Inside a motor, one phase of the winding ends at a 1.3 mm plated hole in a circuit board 1.6 mm thick. This part carries the current, 2.6 A continuous and 7.8 A peak, from that hole to a supply core with a conductor about 1.1 mm thick. The core comes in parallel to the board, 9 mm above its surface and straight over the hole, and is joined there by hand through a window. Live joints of the other phases lie 5.7 mm to either side at the same height, and 2.5 mm of air must remain to each. We build 100,000 motors a year with one such part in each.

Both ends are soldered, so the tab is stamped flat from 0.5 mm brass and tinned; it needs no bend.

A leg 1 mm wide enters the board. Its diagonal is 1.12 mm, which passes the 1.3 mm hole, and its 2.6 mm length leaves 1 mm beyond the board for the solder. The corners at its tip are chamfered to find the hole. This leg is the smallest section, 0.5 mm², and carries 5.2 A/mm² continuously.

Above it the strip widens to 1.8 mm. The shoulders stand on the board and set the height without a jig. At 9 mm the strip ends in a 3 mm eye with a 1.3 mm hole, into which the conductor is pushed and soldered. If the neighbouring joints are as wide, 5.7 − 3 = 2.7 mm of air remains on each side.

The model, in build123d:

```python
"""Centre tab, drawn lying flat: y = 0 is the board's surface, and +y points up from it to the eye."""

from build123d import *

PHASE_HOLE = 1.3
TAB_T, TAB_W, TAB_H, TAB_LEG_W, TAB_LEG_L, TAB_EYE_D = 0.5, 1.8, 9, 1, 2.6, 3
reach = 0

with BuildPart() as tab:
    with BuildSketch() as flat:
        Rectangle(TAB_LEG_W, TAB_LEG_L, align=(Align.CENTER, Align.MAX))
        chamfer(flat.vertices().group_by(Axis.Y)[0], 0.25)
        Rectangle(TAB_W, TAB_H, align=(Align.CENTER, Align.MIN))
        if reach:
            with Locations((reach / 2, TAB_H)):
                SlotCenterToCenter(reach, TAB_W)
        with Locations((reach, TAB_H)):
            Circle(TAB_EYE_D / 2)
            Circle(PHASE_HOLE / 2, mode=Mode.SUBTRACT)
    extrude(amount=TAB_T)

result = tab.part
```
